The tail rotor's pitch is changed by a sleeve that slides along its 3 mm hardened shaft while turning with it. Please design the sleeve. All positions are in mm along the shaft, from the boom's axis, at mid travel.

It carries a ball bearing, 4 x 7 x 2.5, centred at 12.4; only the inner ring may touch the sleeve. Next to it comes a yoke with a 4.03 bore, from 13.65 to 22.6, which turns with the sleeve. Travel is 3.05 each way. The fixed neighbours are a shaft bearing, whose face is at 5.5, and the rotor hub at 26.75.

A lever pushes the bearing's outer ring off centre, 9.5 from the shaft's axis, with up to 40 N. The sleeve must not jam, even when its oil has dried. 1,000 a year, outdoors.

An off-centre push tends to cock a short sleeve, so length matters most. It runs from 8.9 to 23.6 mm, 14.7 mm in all. At full travel that leaves 0.35 mm to the shaft bearing and 0.1 mm to the hub. With the push 9.5 mm off the axis, it would jam only if friction rose above 14.7 / (2 x 9.5) = 0.77, far more than dry brass on steel.

Brass C360 slides well on a hardened shaft and is easily turned and reamed in one chucking, so bore and seats are concentric. The bore is 3.03 mm.

A 5 mm collar up to 11.15 mm locates the bearing and touches only its inner ring. From there the outside is 4 mm, for the bearing and for the yoke, which is bonded on. The wall there is under 0.5 mm, too thin for a set screw.

The part in FreeCAD (millimetres):

```python
"""Pitch sleeve. z runs along the shaft, from the boom's axis toward the hub. It slides, oiled, on the tail shaft, and carries a bearing and the yoke.
It is as long as hub and shaft bearing allow, so that the lever doesn't cock it."""

import FreeCAD as App
import Part
from FreeCAD import Vector

SLIP = 0.03
BEARINGS = {"MR74": (4, 7, 2.5, 0), "MF74": (4, 7, 2.5, 8.2), "MR84": (4, 8, 3, 0), "MF84": (4, 8, 3, 9.2), "MR63": (3, 6, 2.5, 0), "MF63": (3, 6, 2.5, 7.2), "682": (2, 5, 1.5, 0), "6700": (10, 15, 4, 0)}
SHAFT_D = 3
SLIDER_Y = 12.4

SLEEVE_SEAT = SLIDER_Y - BEARINGS["MR74"][2] / 2
SLIDER_START = 8.9
SLIDER_END = 23.6

end = SLIDER_END
collar = Part.makeCylinder(2.5, SLEEVE_SEAT - SLIDER_START, Vector(0, 0, SLIDER_START))
barrel = Part.makeCylinder(2, end - 0.15 - SLEEVE_SEAT, Vector(0, 0, SLEEVE_SEAT))
tip = Part.makeCone(2, 1.85, 0.15, Vector(0, 0, end - 0.15))
bore = Part.makeCylinder((SHAFT_D + SLIP) / 2, end)

sleeve = collar.fuse([barrel, tip]).removeSplitter().cut(bore)

result = sleeve
Part.show(result)
```
